- Two of these clamp a 1.2 kg battery, one below and one above, in a buoy that rolls and gets knocked. 100 a year; identical if possible.
- Datum: the battery's centre in plan.
- Battery 151 x 65 x 94 high. A foam pad, 90 x 36 x 4, goes between it and each plate.
- Four M5 pillars, 100 long, stand between the plates at 116 x 78.
- The battery's two Ø3.6 leads rise at one corner, 70 along and 24 across from datum.
- Beside the lower plate stands a Ø67.5 post, its centre 76 across from datum.
- Everything goes down a Ø221 bore whose centre is 30 across from datum, toward that post.
- Dry, inside a sealed case.

The pads do the clamping: 100 mm pillars and a 94 mm battery leave 3 mm at each end for 4 mm of foam. The plates then only have to stop the battery sliding, so 1.5 mm 5052-H32 sheet with bent lips is enough.

Lips 16 mm high stand on all four sides, 0.75 mm clear of the battery, and hold about 11 mm of its height. The end lips are only 30 mm wide, which leaves the corners open for the leads.

The base is 131 × 93 mm to take the pillars. At full width it would run into the post by about 4 mm. The side lips are therefore folded up out of notches, and the notch leaves 7.5 mm between lip and post. Reliefs of 2 mm beside each side lip keep the bend from tearing.

It is symmetrical both ways, so the same plate turned over closes the top.

The part in build123d (millimetres):

```python
"""Battery plate."""

from build123d import *

SHEET, BEND_R = 1.5, 1.5
BATTERY = (151, 65, 94)
PILLAR_PITCH = (116, 78)
PLATE_SIZE, PLATE_ROUND, PLATE_HOLE, LIP_H, RELIEF = (131, 93), 6, 6, 16, 2
END_LIP, SIDE_LIP = (BATTERY[0] / 2 + 0.75, 30), (BATTERY[1] / 2 + 0.75, 56)  # inner face, width


def corners_of(width, depth, centre=(0, 0)):
    return [(centre[0] + i * width / 2, centre[1] + j * depth / 2) for i, j in ((1, 1), (-1, 1), (-1, -1), (1, -1))]


def outline(*corners, plane=Plane.XZ):
    """A sketch through corners (r, z) or (r, z, rounding), to be revolved or extruded."""
    with BuildSketch(plane) as sketch:
        Polygon(*[corner[:2] for corner in corners], align=None)
        for corner in corners:
            if len(corner) > 2:
                fillet(sketch.vertices().sort_by_distance((*corner[:2], 0))[0], corner[2])
    return sketch.sketch


def plate_base():
    """The flat middle of a battery plate, notched for the side lips and their reliefs."""
    reach = SIDE_LIP[0] - BEND_R - 1
    with BuildSketch() as sketch:
        RectangleRounded(*PLATE_SIZE, PLATE_ROUND)
        with GridLocations(0, 2 * reach + 20, 1, 2):
            RectangleRounded(SIDE_LIP[1] + 2 * RELIEF, 20, RELIEF / 2, mode=Mode.SUBTRACT)
        with Locations(corners_of(*PILLAR_PITCH)):
            Circle(PLATE_HOLE / 2, mode=Mode.SUBTRACT)
    return sketch.sketch


with BuildPart() as part:
    extrude(plate_base(), SHEET)
    for (inner, width), plane in ((END_LIP, Plane.XZ), (SIDE_LIP, Plane.YZ)):
        outer = inner + SHEET
        extrude(outline((-outer, LIP_H), (-outer, 0, BEND_R + SHEET), (outer, 0, BEND_R + SHEET), (outer, LIP_H), (inner, LIP_H), (inner, SHEET, BEND_R), (-inner, SHEET, BEND_R),
                        (-inner, LIP_H), plane=plane), width / 2, both=True)

result = part.part
```
